A linear actuator has a square tube closed at the front by a flat plate, and this part seals that joint against water jets from −25 to 65 °C, with grease inside; 8,000 are needed a year. Measured from the tube's axis, its end face has a 50 mm square bore in an outline 58 mm wide that reaches 28.2 mm up and 27.6 mm down, with lobes of 5.2 mm radius round four M5 bolts at x ±33 and y ±23 mm, while the plate has a round 49.6 mm spigot that enters the bore. Position sensors slide into slots at both sides and below from this end, so the part may cover no more than 1 mm of a slot's depth.

The joint is narrow: below the bore the tube leaves 27.6 − 25 = 2.6 mm of face. A 1.5 mm O-ring needs a groove about 2 mm wide, which would use nearly all of it, so I chose a flat gasket that seals across all of it.

It is 0.8 mm nitrile-bound aramid paper, cut on a steel-rule die. The bolts should squeeze it by about 0.09 mm.

The 50 mm hole is round like the spigot, with 0.4 mm of play, so the sheet also covers the corners of the square bore. The 5.3 mm bolt holes keep it in place, with 2.55 mm of sheet round each at the lobes.

Between the lobes the sides stop at 58 mm, which leaves the side slots open. The outline is the same above and below, so the gasket fits either way up; the price is 0.6 mm of sheet in the lower slot.

The part in FreeCAD (millimetres):

```python
"""Front gasket."""

import FreeCAD as App
import Part
from FreeCAD import Vector

BOLT_X, BOLT_Y = 33, 23  # the four M5 bolts at each end of the tube
M5_CLEAR = 5.6
GASKET_T = 0.8
SPIGOT_D = 49.6
TUBE_W = 58
TUBE_H = 56.4
LOBE_R = 5.2


def corners(x, y):
    return [(x, y), (-x, y), (-x, -y), (x, -y)]


BOLTS = corners(BOLT_X, BOLT_Y)


def discs(d, places=((0, 0),)):
    """Discs as thick as the gasket, for holes."""
    return [Part.makeCylinder(d / 2, GASKET_T, Vector(x, y, 0)) for x, y in places]


def slot(y):
    """A round-ended bar across the gasket, through two bolts."""
    a = Vector(-BOLT_X, y - LOBE_R, 0)
    b = Vector(BOLT_X, y - LOBE_R, 0)
    c = Vector(BOLT_X, y + LOBE_R, 0)
    d = Vector(-BOLT_X, y + LOBE_R, 0)
    wire = Part.Wire([
        Part.LineSegment(a, b).toShape(),
        Part.Arc(b, Vector(BOLT_X + LOBE_R, y, 0), c).toShape(),
        Part.LineSegment(c, d).toShape(),
        Part.Arc(d, Vector(-BOLT_X - LOBE_R, y, 0), a).toShape(),
    ])
    return Part.Face(wire).extrude(Vector(0, 0, GASKET_T))


height = TUBE_H - 0.6
gasket = Part.makeBox(TUBE_W, height, GASKET_T, Vector(-TUBE_W / 2, -height / 2, 0))
gasket = gasket.multiFuse([slot(BOLT_Y), slot(-BOLT_Y)]).removeSplitter()
gasket = gasket.cut(discs(SPIGOT_D + 0.4) + discs(M5_CLEAR - 0.3, BOLTS))

result = gasket
Part.show(result)
```
